The customer's extraction hose, 300 mm in bore, has to be pushed on to the back of our machine and held with a band clamp. Design the stub for it.

It stands on a flat rear panel of 3 mm steel. Take the centre of the outlet as datum. The outlet is a slot 294 mm wide and 144 mm high, with ends rounded at a radius of 147 mm. The nearest screw head is 10.5 mm across and sits 166 mm from the centre. The hose may hang on the stub with 100 N, and 3100 m³/h of smoke with fine dust passes through. People handle the rim when they change the hose. 150 a year.

The hose fixes the outside at 300 mm and the outlet's ends lie on a 294 mm circle, so a ring with a 3 mm wall fits both without a step at the slot's ends. Steel tube of 300 x 3 is not a stock size, so it is a strip of 3 mm sheet, 100 mm wide and π x 297 = 933 mm long, rolled to a ring, butt welded and welded to the panel. The seam is ground flush outside, where the hose seals. S235 of the panel's own thickness welds to it easily.

100 mm leaves room for the hose end and a band clamp. The hanging hose gives 100 N x 100 mm = 10 N m at most, nothing for a ring this wide. The screw head next to it stays 11 mm clear, enough for the weld and a key.

Through the 294 mm bore the air slows to 0.86 / 0.068 = 13 m/s. The strip's long edges are deburred and rounded before rolling, for the hands and the hose.

The part in build123d (millimetres):

```python
"""Exhaust spigot."""

from build123d import *

UP = (0, 0, 1)
PLATE = 3


def seat(x, y, z, way=UP):
    """The place of a screw or hole: on the face of the work, with z looking out of it."""
    return Plane(origin=(x, y, z), z_dir=way).location


EXHAUST_D = 300
EXHAUST_LENGTH = 100
CUT = Mode.SUBTRACT
STANDING = (Align.CENTER, Align.CENTER, Align.MIN)


def rods(seats, d, length, mode=Mode.ADD):
    with Locations(*seats):
        Cylinder(d / 2, length, align=STANDING, mode=mode)


def disc(d, z0, z1, mode=Mode.ADD):
    rods([seat(0, 0, z0)], d, z1 - z0, mode)


with BuildPart() as spigot:
    disc(EXHAUST_D, 0, EXHAUST_LENGTH)
    disc(EXHAUST_D - 2 * PLATE, 0, EXHAUST_LENGTH, CUT)

result = spigot.part
```
